This part carries the driven side of a robot's wrist-tilt joint. It connects the gear to the tilting head and runs in the fork's bearing. All distances are along the joint's axis, outward from the wrist centre.

- The head's face is at 51.5, with a 50 mm locating bore 5.5 deep, six M5 threads on a 59 circle, and two 5 mm dowel holes on the same circle.
- A shaft seal, 75 × 86 × 3, sits in the fork from 53.5 to 56.5.
- A crossed-roller bearing, 70 × 86 × 8, runs from 57 to 65. It is pressed on from outside and needs a shoulder.
- The ring gear's inner face is at 78. It has a 30 mm bore and the same screw and dowel pattern, and its back is at 87.

Peak torque is 140 N m, reversing. Gear mesh and seal both depend on everything running true. Grease inside, 1,000 a year.

Pilot, seal track, bearing seat and the gear's spigot must share one axis, and the gear's face must stand square to it, so I put them on one turned piece of C45 and grind all five in one setting.

From the head outward, the diameters are a 49.96 pilot, a 74.96 seal track up to 57, and a bearing seat of 70.02 up to 65. The track's end is the bearing's shoulder, 2.5 mm high. Beyond the seat the diameter drops to 69.9, so the bearing slides freely until it reaches its press fit. At 78 a face carries the gear, and a 29.96 spigot, 5 long, centres it. A 20 mm bore runs through.

Six 5.5 mm holes let long M5 screws clamp gear, hub and head together. They leave 2.8 mm of metal under the bearing seat. Two reamed 5 mm holes take dowels right through. If the dowels carried all of the torque, each would see 140 / 0.059 = 2.4 kN, a shear of 121 MPa.

The model, in FreeCAD:

```python
"""J5 hub."""

import math
import FreeCAD as App
import Part
from FreeCAD import Vector

M5_CLEARANCE = 5.5
LEAD_IN = 0.5
SLIP = 0.04  # comes off every pilot
PRESS = 0.02  # interference of a bearing ring
J5_BEARING_Y = 57
WRIST_BEARING = (70, 86, 8)
J5_TRACK = 75
HUB_PCD = 59
HUB_PILOT = 50
HEAD_SIDE = 51.5


def polar(r, angle):
    return r * math.cos(math.radians(angle)), r * math.sin(math.radians(angle))


def ring(pcd, n, staggered=False):
    return [polar(pcd / 2, 360 * (k + staggered / 2) / n) for k in range(n)]


def drilled(points, d, depth, top):
    """Cylinders that go down by depth from the face at top."""
    return [Part.makeCylinder(d / 2, depth + 1, Vector(x, y, top - depth)) for x, y in points]


J5_BEARING_END = J5_BEARING_Y + WRIST_BEARING[2]
HUB_HOLES, HUB_DOWELS = ring(HUB_PCD, 6, staggered=True), ring(HUB_PCD, 2)
HUB_START = 47
RING_WEB = 78
HUB_END = RING_WEB + 5
HUB_NECK = WRIST_BEARING[0] - 0.1  # leads the bearing onto its seat

pilot = (HUB_PILOT - SLIP) / 2
track = (J5_TRACK - SLIP) / 2
seat = (WRIST_BEARING[0] + PRESS) / 2
neck = HUB_NECK / 2
spigot = (30 - SLIP) / 2
bore = 20 / 2

# Points (r, z), with a chamfer on every corner that stands out
outside = [
    (pilot - LEAD_IN, HUB_START),
    (pilot, HUB_START + LEAD_IN),
    (pilot, HEAD_SIDE),
    (track - LEAD_IN, HEAD_SIDE),
    (track, HEAD_SIDE + LEAD_IN),
    (track, J5_BEARING_Y - LEAD_IN),
    (track - LEAD_IN, J5_BEARING_Y),
    (seat, J5_BEARING_Y),
    (seat, J5_BEARING_END - LEAD_IN),  # a rise of hundredths is a ramp
    (neck, J5_BEARING_END),
    (neck, RING_WEB - LEAD_IN),
    (neck - LEAD_IN, RING_WEB),
    (spigot, RING_WEB),
    (spigot, HUB_END - LEAD_IN),
    (spigot - LEAD_IN, HUB_END),
]
inside = [
    (bore + LEAD_IN, HUB_START),
    (bore, HUB_START + LEAD_IN),
    (bore, HUB_END - LEAD_IN),
    (bore + LEAD_IN, HUB_END),
]

points = [Vector(r, 0, z) for r, z in outside + inside[::-1]]
half = Part.Face(Part.makePolygon(points + points[:1]))
hub = half.revolve(Vector(0, 0, 0), Vector(0, 0, 1), 360)

holes = drilled(HUB_HOLES, M5_CLEARANCE, 28, RING_WEB) + drilled(HUB_DOWELS, 5, 28, RING_WEB)
result = hub.cut(Part.makeCompound(holes))
Part.show(result)
```
